In a crop drone's frame, a granule hopper and a heavy battery stand one behind the other. A barrier is wanted between them, so that neither can rub on the other.

- Datum: the hopper's rear wall at x = 0, x rearward; heights from the middle of the side rails.
- The battery's front face is at x = 11 mm. It is lifted out daily.
- The rails' inner faces are 318.25 mm apart and 60 mm high.
- M4 threads lie behind each rail's inner wall at x = 52, 14 mm above and below the middle.
- Battery guides stand on the rails from x = 58 onward.
- No steady load; vibration, fertiliser dust and wash water.
- 300 a year.

Only 11 mm separates hopper and battery, so the barrier has to be thin sheet. I use 2.28 mm 5052-H32, which bends without cracking and resists wet fertiliser once anodised.

The part is a U. Its web stands 5.5 mm behind the hopper and about 3.2 mm ahead of the battery. The nearest threads are at x = 52, so both ends turn rearward along the rails as 52 mm flanges. They end 0.5 mm short of the battery guides.

Two M4 holes in each flange, 28 mm apart, stop it turning. The web is 54 mm high, within the rails' height. Inside bend radii are 1.5 times the thickness. Four 30 mm holes pierce the web.

The part in FreeCAD (millimetres):

```python
"""Divider. Between hopper and battery. Here x = 0 lies 149 ahead of the hopper's rear wall; z = 0 is the middle of the rails"""

import FreeCAD as App
import Part
from FreeCAD import Vector

CLEAR = {3: 3.4, 4: 4.5, 5: 5.5, 6: 6.6, 8: 9.0}  # ISO 273 medium
BOX_W = 31.75
RAIL_Y = 175
DIVIDER_X, DIVIDER_T, DIVIDER_H, DIVIDER_FLANGE, DIVIDER_SCREW_X = 154.5, 2.28, 54, 52, 201
GUIDE_SCREW_Z = 14
X, Y = Vector(1, 0, 0), Vector(0, 1, 0)


def both(*values):
    return [side * value for value in values for side in (-1, 1)]


def rods(points, way, d, length):
    """A cylinder from each point, along way."""
    return [Part.makeCylinder(d / 2, length, Vector(*p), way) for p in points]


def block(x0, x1, y, r):
    """A box from x0 to x1 and -y to y, its upright edges at x0 rounded."""
    box = Part.makeBox(x1 - x0, 2 * y, DIVIDER_H, Vector(x0, -y, -DIVIDER_H / 2))
    edges = [e for e in box.Edges
             if abs(e.CenterOfMass.x - x0) < 0.001 and abs(e.CenterOfMass.z) < 0.001]
    return box.makeFillet(r, edges)


y, t = RAIL_Y - BOX_W / 2, DIVIDER_T
x0, x1 = DIVIDER_X, DIVIDER_X + DIVIDER_FLANGE
divider = block(x0, x1, y, 2.5 * t).cut(block(x0 + t, x1 + t, y - t, 1.5 * t))
holes = rods([(DIVIDER_SCREW_X, -y, z) for z in both(GUIDE_SCREW_Z)], Y, CLEAR[4], 2 * y)
holes += rods([(x0, s, 0) for s in both(40, 110)], X, 30, t)
divider = divider.cut(holes)

result = divider.removeSplitter()
Part.show(result)
```
